- Job: give the open end of a square chassis tube something to which a weatherproof end plate can be screwed, while leaving the end open for service.
- Tube: bore 112 x 112 mm nominal with sharp corners, varying by a few tenths, and a 4 mm wall. Top and bottom walls each have two 5.5 mm holes, ±41 mm from the centre and 8 mm in from the end. M5 x 12 button-head screws pass them from outside, each with a 1 mm bonded seal under its head.
- End plate: 4 mm thick, four M4 countersunk screws at ±48 mm across and ±51.5 mm up.
- Between plate and tube: a foam gasket, 2 mm free, to be squeezed to 1.35 mm.
- Tools, hands and plugs need an opening of at least 95 x 80 mm.
- The front ones also stop a loaded battery tray of about 3 kg as it slides in.
- Water must not creep in along the screws. 12 a year.

Two sets of threads at right angles have to share a narrow border, so the frame is milled from 6061 plate, with a body 16 mm deep. That depth puts the M5 cross threads at mid-thickness when the frame is flush with the tube's end.

The window is 102 x 88 mm. It leaves bars 11.8 mm high above and below, which hold the M5 threads, and sides of only 4.2 mm, where nothing is screwed.

The outline is 110.4 x 111.6 mm. It is loose sideways and close in height, where the screws pull it against the walls; those faces are milled to the bore as measured.

The plate seats metal to metal on four bosses 1.35 mm high, so the screws can't crush the foam further. Their M4 threads are blind, which closes the path for water. They pass the M5 threads with 2.5 mm of metal between. The M5 threads run right through the bars, so there the bonded seals under the screws' heads keep the water out.

CAD program (CadQuery, mm):

```python
"""End frame."""

import cadquery as cq

SIDES = (-1, 1)  # left, right
PITCH = {3: 0.5, 4: 0.7, 5: 0.8, 6: 1.0}
BEAM = 120
BEAM_WALL = 4
BEAM_IN = BEAM - 2 * BEAM_WALL
PLATE_HOLES = [(x, y) for x in (-48, 48) for y in (-51.5, 51.5)]
GASKET_SET = 1.35
FRAME_T, FRAME_R = 16, 2  # set flush with the milled end of the beam
FRAME_W, FRAME_H = BEAM_IN - 1.6, BEAM_IN - 0.4  # clears the narrowest extrusion; its screwed faces are milled to the bore as measured
FRAME_BOSS, FRAME_TAP, FRAME_DRILL = 7.5, 10, 13  # the plate seats on four bosses with blind threads
WINDOW_W, WINDOW_H, WINDOW_R = 102, 88, 6
FRAME_SCREW_X = 41

window = (
    cq.Workplane("XY")
    .rect(WINDOW_W, WINDOW_H)
    .extrude(-FRAME_T)
    .edges("|Z")
    .fillet(WINDOW_R)
)

frame = (
    cq.Workplane("XY")
    .rect(FRAME_W, FRAME_H)
    .extrude(-FRAME_T)
    .edges("|Z")
    .fillet(FRAME_R)
    .cut(window)
)

bosses = cq.Workplane("XY").pushPoints(PLATE_HOLES).circle(FRAME_BOSS / 2).extrude(GASKET_SET)

frame = (
    frame.union(bosses)
    .copyWorkplane(cq.Workplane("XY", origin=(0, 0, GASKET_SET)))
    .pushPoints(PLATE_HOLES)
    .hole(4, FRAME_TAP)
    .pushPoints(PLATE_HOLES)
    .hole(4 - PITCH[4], FRAME_DRILL)
)

screw_holes = (
    cq.Workplane("XZ")
    .pushPoints([(s * FRAME_SCREW_X, -FRAME_T / 2) for s in SIDES])
    .circle(2.5)
    .extrude(FRAME_H, both=True)
)

result = frame.cut(screw_holes)
```
